- Roofs a recessed control panel in the side of a site machine's welded steel hood, and takes knocks meant for the switches.
- Datum: the hood's rear face, its lower edge and the skin of its side wall.
- The panel lies in a recess whose back is 16 mm inside the skin and whose floor is 25 mm above the hood's lower edge.
- Fittings: meters 50 to 114 mm from the rear, up to 220 high; a main switch 157 to 221 from the rear, up to 248 high. Panel screws reach from 41 to 259.
- The switch's handle stands 26 mm outside the skin. The mains inlet, below the meters, stands 90 mm outside it.
- The hood's rear corner is cut off at 45°, 48 mm each way, and the recess opens through it.
- The machine's tracks reach 69 mm outside the skin; stay within that.
- Rain and slurry. 120 a year.

Of the switches, the handle stands out furthest, so the visor stands 36 mm proud of the hood, 10 mm further than the handle and well inside the tracks' width. The inlet reaches 54 mm past the visor and stays open to knocks; no visor within the tracks' width can cover it. The visor also runs 16 mm inward to the recess's back, so one strip forms both the hood's outer lip and the recess's lining.

I fold it from 2 mm DC01 with three bends and weld it into the hood. The roof rises from 239 mm at the rear to 271 mm and then runs level. That clears the meters and the taller switch, and the slope sheds water to the rear. A short bevel then leads down into a front wall 271 mm from the hood's rear face.

That wall has its full depth above 156 mm, slopes back below it and is flush with the hood under 109 mm. The roof's rear end is trimmed to meet the hood's 45° corner. A level cut in the hood's sheet across that corner, 243 mm up, would leave an open wedge above the sloping roof, 4 mm high at its rear end and too wide for a clean weld in 2 mm sheet. Trimming the visor can't close it, so I ask the hood's designer to cut the blank to the roof's slope there, falling from 243 mm to 239 mm at the recess's back. The frame round the recess's back stands 3 mm above the roof's rear end, and its corner would reach 0.6 mm into that sheet. I ask the frame's designer for a notch there, 1 mm deep from the rear and 3 mm high. Powder coat follows welding.

The part in build123d (millimetres):

```python
"""Visor. x runs forward, y to the left, z up. The hood's rear face lies at x = 157, its lower edge at z = 346 and the skin of its right wall at y = -401."""

import math
from build123d import *

SHEET = 2
WELD_GAP = 0.1
HOOD_HALF = 401
RECESS_Y, RECESS_Z, VISOR_Y = -385, 371, -437
VISOR = [(191, 585), (338, 617), (410, 617), (428, 600), (428, RECESS_Z)]


def folded(facets, t, seams=()):
    """Bent sheet from the facets of its outer skin, with an inside radius of t. Facets bend where they share an edge; toward the facets in seams they leave a corner weld."""
    faces = [[Vector(p) for p in facet] for facet in (*facets, *seams)]
    middle = sum((p for face in faces for p in face), Vector()) / sum(map(len, faces))
    normals = []
    for face in faces:
        n = sum((a.cross(b) for a, b in zip(face, face[1:] + face[:1])), Vector()).normalized()
        if n.dot(face[0] - middle) < 0:
            face.reverse()
            n = -n
        normals.append(n)
    walls, folds = [], {}
    for i, (face, n) in enumerate(zip(faces[: len(facets)], normals)):
        lines = []
        for a, b in zip(face, face[1:] + face[:1]):
            j = next((j for j, other in enumerate(faces) if j != i and a in other and b in other), None)
            half = 0 if j is None else math.tan(math.radians(n.get_angle(normals[j])) / 2)
            back = 0 if j is None else 2 * t * half if j < len(facets) else t * half + WELD_GAP / 2
            way = (b - a).normalized()
            lines.append((a + n.cross(way) * back, way, j))
        corners = [p + u * ((q - p).cross(v).dot(n) / u.cross(v).dot(n)) for (p, u, _), (q, v, _) in zip(lines[-1:] + lines, lines)]
        walls.append(Solid.extrude(Face(Wire.make_polygon(corners)), -n * t))
        folds |= {(i, j): (a, b) for (_, _, j), a, b in zip(lines, corners, corners[1:] + corners[:1]) if j is not None and j < len(facets)}
    for (i, j), (a, b) in folds.items():
        if i < j:
            way, n = (b - a).normalized(), normals[i]
            d, c = ((p - a).dot(way) for p in folds[j, i])
            start, end = a + way * max(c, 0), a + way * min(d, (b - a).length)
            section = Face(Wire.make_polygon([start, end, end - n * t, start - n * t]))
            walls.append(Solid.revolve(section, n.get_angle(normals[j]), Axis(a - n * 2 * t, n.cross(normals[j]))))
    return walls[0].fuse(*walls[1:], tol=1e-5).clean()


def band(points, axis, span):
    """The facets of a strip that follows points and spans a width along the axis."""
    lift = lambda p, w: (*p[:axis], w, *p[axis:])
    return [[lift(a, span[0]), lift(b, span[0]), lift(b, span[1]), lift(a, span[1])] for a, b in zip(points, points[1:])]


(x0, z0), (x1, z1), *_, (front, low) = VISOR
on_top = lambda x, y: (x, y, z0 + (x - x0) * (z1 - z0) / (x1 - x0))
facets = band(VISOR, 1, (RECESS_Y, VISOR_Y))
flush = x0 + HOOD_HALF + RECESS_Y
facets[0] = [on_top(x0, RECESS_Y), *facets[0][1:3], on_top(flush + 14, VISOR_Y), on_top(flush + 6, VISOR_Y + 6), on_top(flush + 6, -HOOD_HALF), on_top(flush, -HOOD_HALF)]
facets[-1] = [*facets[-1][:2], (front, -HOOD_HALF, low), (front, -HOOD_HALF, 455), (front, VISOR_Y, 502), facets[-1][3]]
with BuildPart() as part:
    add(folded(facets, SHEET))

result = part.part
```
